A stepper motor turns the wafer lift's screw, of 1 mm pitch, through one gear pair in a mask aligner. Design the large gear. Its play should cost less than one 1 µm step of lift.

Datum is the screw's axis and the collar on which the gear stands.
- The pinion has 24 teeth of module 1, 20°, thinned by 0.06 mm. Its axis is 72 mm away.
- The screw is 9.98 mm thick, with a flat 4.5 mm from the axis between 6.5 and 12.5 mm up.
- The lift's nut hangs above, its underside at 14 mm. It may sink 1 mm and must then stop on the gear.
- Three screw heads, 5.5 mm across on a 13 mm radius, reach 3 mm below the nut.
- Stay within 62 mm of the axis; a sensor stands beyond.

The motor gives 0.26 N m. One gear per machine, 120 a year.

The centre distance fixes the teeth: 2 × 72 - 24 = 120, a ratio of 5. The tip radius is 61 mm, inside the 62 mm allowed. I hob the gear from C45 steel and blacken it.

The rim is 6 mm wide. The tooth force is 0.26 / 0.012 = 22 N, which bends a tooth with about 22 / (6 × 1 × 0.45) = 8 N/mm².

These teeth are also thinned by 0.06 mm. The pair's 0.12 mm of play becomes 0.12 / (π × 120) × 1,000 = 0.3 µm of lift.

The hub ends 13 mm up, where it stops the nut after its 1 mm. It is 18 mm across: the screw heads begin at 13 - 2.75 = 10.25 mm from the axis and pass it by 1.25 mm. Its 4 mm wall takes an M3 set screw, 9.5 mm up, at the middle of the flat.

Six 26 mm holes take about 150 g off what the motor must start and stop.

The model, in FreeCAD:

```python
"""Lift gear."""

import FreeCAD as App
import Part
from FreeCAD import Vector
from math import acos, cos, degrees, pi, radians, sin, tan


def row(first, pitch, count):
    return [first + k * pitch for k in range(count)]


def polar(r, angle, z=0):
    return Vector(r * cos(radians(angle)), r * sin(radians(angle)), z)


def circle(r, count, start=0, z=0):
    return [polar(r, a, z) for a in row(start, 360 / count, count)]


MODULE = 1
BACKLASH = 0.06
LIFT_TEETH = 120
GEAR_W = 6


def gear_teeth(teeth, z0, z1):
    """Involute spur teeth of 20 degrees, one of them on +x."""
    pitch = MODULE * teeth / 2
    base, root, tip = pitch * cos(radians(20)), pitch - 1.25 * MODULE, pitch + MODULE

    def involute(r):
        return tan(acos(base / r)) - acos(base / r)

    def half(r):
        return degrees((pi * MODULE / 2 - BACKLASH) / (2 * pitch) + involute(pitch) - involute(r))

    edges = []
    for a in row(0, 360 / teeth, teeth):
        rise = [polar(r, a - half(r), z0) for r in (root, pitch, tip)]
        fall = [polar(r, a + half(r), z0) for r in (tip, pitch, root)]
        following = polar(root, a + 360 / teeth - half(root), z0)
        edges += [
            Part.Arc(*rise).toShape(),
            Part.LineSegment(rise[-1], fall[0]).toShape(),
            Part.Arc(*fall).toShape(),
            Part.LineSegment(fall[-1], following).toShape(),
        ]
    return Part.Face(Part.Wire(edges)).extrude(Vector(0, 0, z1 - z0))


def make_lift_gear():
    gear = gear_teeth(LIFT_TEETH, 0, GEAR_W)
    gear = gear.fuse(Part.makeCylinder(18 / 2, 13 - GEAR_W, Vector(0, 0, GEAR_W)))
    cuts = [
        Part.makeCylinder(10 / 2, 13),
        Part.makeCylinder(3 / 2, 6, Vector(10, 0, 9.5), Vector(-1, 0, 0)),
    ]
    cuts += [Part.makeCylinder(26 / 2, GEAR_W, p) for p in circle(35, 6, 30)]
    for tool in cuts:
        gear = gear.cut(tool)
    return gear


result = make_lift_gear()
Part.show(result)
```
